Between the clutch shaft and the differential of a small racing car runs an idler. Please design it with its shaft; distances along it are from the gearbox's middle.

- Driver: module 0.9, 13 teeth, shift +0.3, 16.2 mm away. Driven: 37 teeth, same module and shift, 27 mm away. Both gears are steel with 20 degree teeth and occupy 9 to 15.5 mm on the left. Seen along the axis they are 150 degrees apart.
- Two 5 x 11 x 4 mm ball bearings fill 16.5 to 20.5 mm on either side, and each has 0.15 mm of room behind it in its seat. The shaft slides into them as the gearbox closes, and must be held endwise between them.
- The housing leaves a radius of 11.6 mm.

At worst each mesh carries 120 N, and the two nearly add up. Speed reaches 5,300 rpm, in grease. We build 20 a year.

The centre distances call for 23 teeth, with a shift of -0.3 to suit both mates. The tip circle of 22 mm clears the housing. An idler's teeth are bent both ways in each turn: 120 N on a 6.5 mm face gives about 70 MPa, so I use 42CrMo4 and harden the teeth.

Gear and shaft are one piece. A key would find room in the 5.7 mm of steel under the teeth, but an idler passes no torque to its shaft, and one piece saves a fit and keeps the teeth true to the journals. The gear sits near the left bearing, which takes about 210 N. At that journal's shoulder, 2 mm from the bearing's middle, the stress is 35 MPa; right of the gear it reaches about 40.

Between the bearings the shaft is 6.6 mm thick, and its shoulders at 16.5 mm hold it endwise. They are exactly as far apart as the bearings, so it is the room behind these, 0.3 mm in all, that keeps a slightly long shaft from jamming. The journals are ground to 4.98 mm and bevelled, so that they slide into the bearings. Turning and hobbing suit single batches.

CAD program (FreeCAD, mm):

```python
"""Idler gear."""

import math
import FreeCAD as App
import Part
from FreeCAD import Vector

JOURNAL = 4.98
SMALL_BEARING = (5, 11, 4)
BOX_MODULE, IDLER_TEETH = 0.9, 23
SHIFT, BACKLASH = 0.3, 0.08
BOX_BEARING = 16.5
GEAR_X = (9, 15.5)

Z = Vector(0, 0, 1)


def toward(length, angle):
    return Vector(length * math.cos(math.radians(angle)), length * math.sin(math.radians(angle)), 0)


def spin(profile):
    """Revolves a profile of (radius, z) about z."""
    points = [Vector(r, 0, z) for r, z in profile]
    return Part.Face(Part.makePolygon(points + points[:1])).revolve(Vector(), Z, 360)


def half_tooth(r, module, teeth, shift, backlash):
    """Half the angle that a 20 degree involute tooth spans at radius r."""
    pressure, pitch_r = math.radians(20), module * teeth / 2
    there = math.acos(min(1, pitch_r * math.cos(pressure) / r))
    thick = module * (math.pi / 2 + 2 * shift * math.tan(pressure)) - backlash
    return math.degrees(thick / 2 / pitch_r + math.tan(pressure) - pressure - math.tan(there) + there)


def tip_radius(module, teeth, shift):
    return module * (teeth / 2 + 1 + shift)


def tooth_gaps(module, teeth, shift):
    """The gaps of a spur gear that has a tooth on +x."""
    tip = tip_radius(module, teeth, shift) + 0.05
    root = tip - 0.05 - 2.25 * module
    foot = max(module * teeth / 2 * math.cos(math.radians(20)), root + 0.3 * module)
    flank = [toward(r, 180 / teeth - half_tooth(r, module, teeth, shift, BACKLASH)) for r in (foot, (foot + tip) / 2, tip)]
    other = [Vector(p.x, -p.y, 0) for p in flank]
    arcs = [
        Part.Arc(*flank),
        Part.Arc(flank[2], Vector(tip + 0.5, 0, 0), other[2]),
        Part.Arc(*other[::-1]),
        Part.Arc(other[0], Vector(root, 0, 0), flank[0]),
    ]
    gap = Part.Face(Part.Wire([arc.toShape() for arc in arcs]))
    return [gap.rotated(Vector(), Z, 180 / teeth + 360 * k / teeth) for k in range(teeth)]


JOURNAL_END = BOX_BEARING + SMALL_BEARING[2]


def geared_end(teeth, shift):
    """A gear blank on its shaft, the shoulder beside it and the left journal."""
    tip = tip_radius(BOX_MODULE, teeth, shift)
    return [(3.3, GEAR_X[0] - 0.6), (3.9, GEAR_X[0]), (tip, GEAR_X[0]), (tip, GEAR_X[1]), (3.9, GEAR_X[1]), (3.3, GEAR_X[1] + 0.6),
            (3.3, BOX_BEARING), (JOURNAL / 2, BOX_BEARING), (JOURNAL / 2, JOURNAL_END - 0.3), (2.2, JOURNAL_END), (0, JOURNAL_END)]


IDLER = [(0, -JOURNAL_END), (2.2, -JOURNAL_END), (JOURNAL / 2, 0.3 - JOURNAL_END), (JOURNAL / 2, -BOX_BEARING), (3.3, -BOX_BEARING), *geared_end(IDLER_TEETH, -SHIFT)]

gear = spin(IDLER)
gaps = []
for face in tooth_gaps(BOX_MODULE, IDLER_TEETH, -SHIFT):
    face.translate(Z * GEAR_X[0])
    gaps.append(face.extrude(Z * (GEAR_X[1] - GEAR_X[0])))

result = gear.cut(gaps).removeSplitter()
Part.show(result)
```
